Three of these hold the hub of a magnetic bearing in the middle of a vacuum pump's inlet, 120° apart. That makes 4,500 a year.

All distances are radii from the pump's axis.
- Hub: stainless steel, outside at 13.5 mm, bore at 5 mm, with a radial 6 mm H6 hole for each arm. Nothing may enter the bore.
- Ring: aluminium, from 49.5 to 55 mm, with a radial 8.5 mm H6 hole. A housing slides over it, so nothing may stand out.

The arm goes in from outside, through the ring, and must locate the hub without loose fasteners. The hub is pushed along the pump's axis with up to 68 N, shared by the three. It should give less than 0.02 mm. Gas passes between the arms, so keep them slim. High vacuum, up to 100 °C.

Each arm carries 68 / 3 = 23 N across a free span of 36 mm. A round aluminium shank of 8 mm, held at both ends, bends by 23 × 36³ / (12 × 69,000 × 201) = 0.006 mm. The three together cover 864 mm² of the inlet.

The diameters step up outward so that one push does everything. The 6.025 mm pin and the 8 mm shank pass the ring's 8.5 mm hole freely. Then the pin enters the hub and, shortly after, the 8.525 mm head enters the ring, each 0.025 mm tight, until the shoulder meets the hub at 13.5 mm and sets its place.

The pin ends at 6 mm, 1 mm short of the hub's bore, and holds over 7 mm behind its chamfer. The head ends at 54.5 mm, inside the ring. A short cone before the head leads it into its hole.

It is a turned piece of 6061 bar, with no thread that could trap gas.

The part in CadQuery (millimetres):

```python
"""Spider arm."""

import cadquery as cq

EDGE = 0.5
INLET_D = 99
INNER_MAGNET = (21, 27)
ARM_D = 8
ARM_PIN = 6
ARM_HEAD = 8.5
ARM_GRIP = 0.025
ARM_IN = 6
ARM_OUT = 54.5


# z from the pump's axis. The shank passes the ring freely; pin and head grip as its shoulder meets the hub
pin, head, shoulder, neck = ARM_PIN + ARM_GRIP, ARM_HEAD + ARM_GRIP, INNER_MAGNET[1] / 2, INLET_D / 2
result = (
    cq.Workplane("XZ")
    .polyline([
        (0, ARM_IN), (pin / 2, ARM_IN), (pin / 2, shoulder), (ARM_D / 2, shoulder), (ARM_D / 2, neck - 1),
        (head / 2, neck), (head / 2, ARM_OUT), (0, ARM_OUT),
    ])
    .close()
    .revolve(360, (0, 0), (0, 1))
    .faces("<Z").edges().chamfer(EDGE)
)
```
